In a toy hand, the wearer's index finger bends the thumb through this piece. All positions are from the ring's bar, which is 3.6 mm thick, has 8.2 mm free between its ears and snaps in by hand. The piece passes through a cover slot 8.1 mm wide into a flat space 4 mm high, centred 4 mm above the bar. There it must push a rocker's toe back, over 19.5 mm, with up to 50 N. Two stops to the right of the line of pull, 32 and 84 mm ahead, end this stroke. The toe is 4.4 mm wide and lies 56 mm ahead. With the thumb upright it is 16.6 mm to the right and 3.7 mm below the bar; with the thumb swung out, 19.7 mm to the right and 2 mm above. The places of toe and stops are for 12 mm into the stroke. The toe hangs on a 19.9 mm arm: toward the ends of the stroke it rises by up to 2.9 mm with the thumb upright, and moves out to as much as 23.2 mm to the right with the thumb swung out. The thumb swings on a 3 mm shaft, 21 mm to the right and 2.4 mm below, which must stay clear. It runs dry; 50,000 a year.

The toe lies well beside the line of pull, so the strap is pushed askew as it works. I let it step aside into a runner 32.5 mm long, which gives the guides a long edge to hold it straight.

From the runner a paddle 3.5 mm thick reaches out to the shaft. It is about 12 mm high at its root, to meet the toe at the low position, and narrows to a finger above the shaft for the high one, 0.3 mm clear of it. With the thumb swung out and the stroke just begun, 50 N acts 13.2 mm from the runner's edge. There a gusset makes the root 6.6 mm deep, over the 3.4 mm of height that draft leaves the runner: 50 x 13.2 / (3.4 x 6.6^2 / 6) = 26.7 MPa. The finger is 4.4 mm high and 3.3 mm thick where it leaves the paddle, 4.5 mm from the load: 50 x 4.5 / (4.4 x 3.3^2 / 6) = 28 MPa. Acetal yields at about 65 MPa. With the thumb upright, the low contact also twists the root at the runner, as the toe pushes up to 7.8 mm below the runner's middle: 50 x 7.8 / (0.24 x 6.6 x 3.4^2) = 21 MPa in shear, and the push itself adds 1.5 x 50 / (6.6 x 3.4) = 3 MPa. Acetal yields in shear at about 65 / 1.73 = 38 MPa, so this is the paddle's hardest load.

Acetal, injection moulded on the middle plane, slides without grease and lets the hook spring over the ring's bar: its mouth is 3.2 mm, its bore 3.8 mm.

The model, in build123d:

```python
"""Thumb strap. Under the cover it steps aside into a long runner, whose paddle reaches out to the swing axis"""

import math
from build123d import *

DRAFT = 0.6
PLAY = 0.2
SPLAY = 5.5
STRAP_W = 7.8
STRAP_T = 3.6
STRAP_Z = 27.4
STRAPS = [(-38.4, 123.5, 16.5), (-11.8, 129.8, 14.2), (15, 129.8, 14.2)]  # the three finger straps, not this one: x and y of each ring's bar in the hand, and how far ahead the crest lies
THUMB_STRAP_AT, THUMB_STRAP_DROP, THUMB_STRAP_LENGTH, THUMB_SLOT_END = (40.9, 113.8), 4, 44.5, 40.7
THUMB_STRAP_CREST = (21, 1.6)  # y and rise
THUMB_RELEASE = 12
RUNNER_X = (4.5, 10)
RUNNER_Y = (39.5, 72)
PADDLE_T, PADDLE_GUSSET = 3.5, 3.2
PADDLE_SHAPE = [(-11.1, 8.2), (-8, 8.2), (-7.2, 6.2), (0, 6.2), (2.8, 5.2), (2.8, 1.9), (-2.2, 1.8), (-2.2, -3.8), (-11.1, -4)]  # x, z from the swing axis, which it clears
HOOK_NECK = [(2.4, 0.2), (1, -3.9), (3.8, -3.3)]
HOOK_D, HOOK_MOUTH, HOOK_ANGLE = 8.2, 3.2, 62  # the ring's bar spreads the mouth by 0.4, under 30 N
RING_BAR = 3.6
MOUNT_AT, MOUNT_TURN, SWING_Z = (67.5, 170), 8, 21
ROCKER_AT = (-3, 18.5)
ROCKER_TILT = -5
TOE_REACH = 19.9
TOE_D = 4
TOE_X = (-6.6, -2.2)
TOE_PLAY = 0.15
SIDE = Plane.YZ
END = Plane.XZ
FAR = 30  # past the end and the foot of the paddle


def slope(angle):
    return math.tan(math.radians(angle))


def moved(point, y=0.0, z=0.0):
    return point[0] + y, point[1] + z


def box(u0, u1, v0, v1):
    return [(u0, v0), (u1, v0), (u1, v1), (u0, v1)]


def grown(points, by):
    """The outline with every side moved outward. A third number on a corner is its radius."""
    corners = [Vector(*p[:2]) for p in points]
    turn = math.copysign(1, sum(a.cross(b).Z for a, b in zip(corners, corners[1:] + corners[:1])))
    out = []
    for k, corner in enumerate(corners):
        into, onward = (corner - corners[k - 1]).normalized(), (corners[(k + 1) % len(corners)] - corner).normalized()
        new = corner + Vector(into.Y + onward.Y, -into.X - onward.X) * (turn * by / (1 + into.dot(onward)))
        radius = [max(r + by * turn * math.copysign(1, into.cross(onward).Z), 0.2) for r in points[k][2:]]
        out.append((new.X, new.Y, *radius))
    return out


def outline(plane, points):
    with BuildSketch(plane) as sketch:
        Polygon(*[p[:2] for p in points], align=None)
        for u, v, radius in (p for p in points if len(p) > 2):
            fillet(sketch.vertices().sort_by_distance((u, v, 0))[0], radius)
    return sketch.sketch.face()


def disc(plane, at, d):
    with BuildSketch(plane) as sketch:
        with Locations(at):
            Circle(d / 2)
    return sketch.sketch.face()


def pad(plane, points, start, end, draft=DRAFT, mode=Mode.ADD):
    """An outline drawn out along the plane's normal. It narrows from start to end, or widens with a negative draft."""
    return loft([outline(plane.offset(start), points), outline(plane.offset(end), grown(points, -abs(end - start) * slope(draft)))], ruled=True, mode=mode)


def post(plane, at, d, start, end, draft=DRAFT, mode=Mode.ADD):
    """A round boss, peg or hole, drafted like a pad."""
    return loft([disc(plane.offset(start), at, d), disc(plane.offset(end), at, d - 2 * abs(end - start) * slope(draft))], ruled=True, mode=mode)


def bore(plane, at, d, start, end, draft=0.5):
    """A cored hole, d across at start and widening toward end."""
    post(plane, at, d, start, end, -draft, Mode.SUBTRACT)


STRAP_PLACES = [Pos(x, y, STRAP_Z) for x, y, _ in STRAPS] + [Pos(*THUMB_STRAP_AT, STRAP_Z - THUMB_STRAP_DROP) * Rot(0, 0, -SPLAY)]
MOUNT = Pos(*MOUNT_AT, 0) * Rot(0, 0, -MOUNT_TURN)
ROCKER_IN_BASE = Pos(0, *ROCKER_AT) * Rot(ROCKER_TILT, 0, 0)
TOE = (ROCKER_IN_BASE * Pos(TOE_X[0], 0, -TOE_REACH)).position


def strap_bar(length, level, crest, rise, flat_from):
    """A strap from its hook at the origin, over its crest, to the flat run whose middle lies at level."""
    top, bottom = level + STRAP_T / 2, level - STRAP_T / 2
    side = [(length, top), (flat_from, top), (crest, top + rise), *HOOK_NECK, (crest + 0.3, bottom + rise - 0.1), (flat_from - 0.3, bottom), (length, bottom)]
    with BuildPart() as bar:
        pad(SIDE, side, 0, STRAP_W / 2)
        post(SIDE, (0, 0), HOOK_D, 0, STRAP_W / 2)
        bore(SIDE, (0, 0), RING_BAR + PLAY, 0, STRAP_W / 2)
        mouth = [(0, -HOOK_MOUTH / 2), (2.4, -HOOK_MOUTH / 2), (6, -HOOK_MOUTH), (6, HOOK_MOUTH), (2.4, HOOK_MOUTH / 2), (0, HOOK_MOUTH / 2)]
        pad(Plane((0, 0, 0), Vector(0, 1, 0).rotate(Axis.X, HOOK_ANGLE), (1, 0, 0)), mouth, 0, STRAP_W / 2, -DRAFT, Mode.SUBTRACT)
        mirror(about=Plane.YZ)
    return bar.part


PADDLE_AT = (STRAP_PLACES[3].inverse() * MOUNT * Pos(TOE.X, TOE.Y + TOE_D / 2 + TOE_PLAY, SWING_Z)).position  # where the toe touches it

low, high = THUMB_STRAP_DROP - STRAP_T / 2, THUMB_STRAP_DROP + STRAP_T / 2
(inner, outer), (rear, front), face = RUNNER_X, RUNNER_Y, PADDLE_AT.Y - (PADDLE_AT.X - RUNNER_X[1]) * slope(0.5)
shape = [moved(p, PADDLE_AT.X - TOE.X, PADDLE_AT.Z) for p in PADDLE_SHAPE]
with BuildPart() as paddle:
    pad(SIDE, box(face, face + PADDLE_T, -FAR, high - 0.15), outer - 0.5, FAR, 0.5)
    pad(END, [(outer - 0.5, shape[0][1]), *shape[1:-1], (outer - 0.5, shape[-1][1])], 0, -3 * FAR, 0, Mode.INTERSECT)
with BuildPart() as strap:
    add(strap_bar(THUMB_STRAP_LENGTH, THUMB_STRAP_DROP, *THUMB_STRAP_CREST, THUMB_SLOT_END - THUMB_RELEASE - 0.4))
    pad(SIDE, box(rear, THUMB_STRAP_LENGTH, low, high), 0, inner)
    pad(SIDE, grown(box(rear, front, low, high), -inner * slope(DRAFT)), inner, outer)
    loft([outline(SIDE.offset(x), grown(box(y, face + 1, low, high), -x * slope(DRAFT))) for x, y in ((outer, face - PADDLE_GUSSET), (outer + PADDLE_GUSSET - 0.4, face))], ruled=True)
    add(paddle.part)

result = strap.part
```
